Close the rear of a 16 mm pneumatic cylinder, and let air in through the same piece. From the cylinder's rear face, the housing has an 18 mm seat to 9 mm deep, then an M17 x 1 thread to 16 mm. A 3.2 mm air duct enters the side of the seat, centred 6.5 mm deep, and the air must reach the piston whatever angle the piece ends at. The piston's crown comes to 14.75 mm from the rear face at worst. An O-ring of 1.5 mm cord and 15 mm inside diameter seals it, the pressure reaches 10 bar, and nothing may project at the back. Expect to make 4,000 a year.

The seal has to lie outboard of the air duct, so the order from the back is O-ring groove, air groove, shoulder, thread. A groove 3.2 mm wide runs all round opposite the duct, so the angle at which the thread tightens doesn't matter. From it a 2.5 mm cross hole, open at both ends, meets a 6 mm hole to the piston.

At 10 bar the air pushes with π/4 × 18² × 1 MPa = 254 N. A little over three turns of thread carry that at about 3 MPa on their flanks.

The cap is 14.3 mm long and sits 0.2 mm below the rear face, so its inner end is 14.5 mm deep and clears the piston. An 8 mm hexagon socket, 3.5 mm deep, drives it without projecting; about 1 mm of metal remains between its pilot hole and the cross hole. It is turned from 6061-T6 in one chucking for thread, seat and grooves, then anodised.

The model, in CadQuery:

```python
"""Rear cap.

z runs from the cap's outer face toward the piston; that face sits 0.2 mm below the cylinder's rear face.
FRONT therefore points out of the cylinder's back, and REAR toward the piston."""

from math import cos, radians, tan
import cadquery as cq


class Drilling:
    """A drilled, tapped or reamed hole. Depths count from its mouth, to the end of the full diameter."""

    def __init__(self, d, depth, mouth, point=140):
        self.d = d
        self.depth = depth
        self.mouth = mouth  # diameter of the 90 degree countersink
        self.point = point  # the drill's angle; 180 leaves a flat floor

    @property
    def cone(self):
        return self.d / 2 / tan(radians(self.point / 2)) if self.point < 180 else 0


EDGE = 0.3  # broken edges and lead-ins
HOUSING_L = 68
REAR_PORT_Z = 61.5
CAP_SEAT_D = 18
CAP_SEAT_DEPTH = 9
CAP_THREAD = 17
CORD_GROOVE_DEPTH = 1.2
CORD_GROOVE_W = 2
SLIP = 0.05
CAP_SUNK = 0.2
CAP_L, CAP_GROOVE_Z = 14.3, 1
CAP_KEY = 8
CAP_KEY_DEPTH = 3.5
CAP_PILOT = Drilling(8.1, 4, 9.6, point=180)
CAP_COLLAR_END, CAP_AIR_D, CAP_AIR_W = CAP_SEAT_DEPTH - CAP_SUNK, 13, 3.2
CAP_AIR_Z = HOUSING_L - CAP_SUNK - REAR_PORT_Z  # the air groove lies opposite the port
CAP_NECK_D, CAP_NECK_W, CAP_CROSS_D, CAP_DUCT = 15.6, 1.5, 2.5, Drilling(6, 7.9, 6.6)


def turned(profile):
    """Revolves (diameter, z) corners about Z."""
    points = [(d / 2, z) for d, z in profile]
    return cq.Workplane("XZ").polyline(points).close().revolve(360, (0, 0), (0, 1))


def drill(hole):
    """The cutter for a Drilling, with its mouth at the origin and its point down."""
    return turned([(0, 0), (hole.mouth, 0), (hole.d, (hole.d - hole.mouth) / 2),
                   (hole.d, -hole.depth), (0, -hole.depth - hole.cone)])


head, root = CAP_SEAT_D - SLIP, CAP_SEAT_D - 2 * CORD_GROOVE_DEPTH
groove_end, neck_end = CAP_GROOVE_Z + CORD_GROOVE_W, CAP_COLLAR_END + CAP_NECK_W
air, air_end = CAP_AIR_Z - CAP_AIR_W / 2, CAP_AIR_Z + CAP_AIR_W / 2
cap = turned([(0, 0), (head - 2 * EDGE, 0), (head, EDGE), (head, CAP_GROOVE_Z), (root, CAP_GROOVE_Z),
              (root, groove_end), (head, groove_end),
              (head, air), (CAP_AIR_D, air), (CAP_AIR_D, air_end), (head, air_end), (head, CAP_COLLAR_END),
              (CAP_NECK_D, CAP_COLLAR_END), (CAP_NECK_D, neck_end), (CAP_THREAD, neck_end),
              (CAP_THREAD, CAP_L - (CAP_THREAD - CAP_NECK_D) / 2), (CAP_NECK_D, CAP_L), (0, CAP_L)])
cap = cap.cut(drill(CAP_PILOT).rotate((0, 0, 0), (1, 0, 0), 180))
cap = cap.cut(cq.Workplane("XY").polygon(6, CAP_KEY / cos(radians(30))).extrude(CAP_KEY_DEPTH))
# The air passes from the groove through the cap to the piston
cap = cap.cut(drill(CAP_DUCT).translate((0, 0, CAP_L)))
cap = cap.cut(cq.Workplane("YZ", origin=(0, 0, CAP_AIR_Z))
              .circle(CAP_CROSS_D / 2).extrude(CAP_SEAT_D / 2, both=True))

result = cap
```
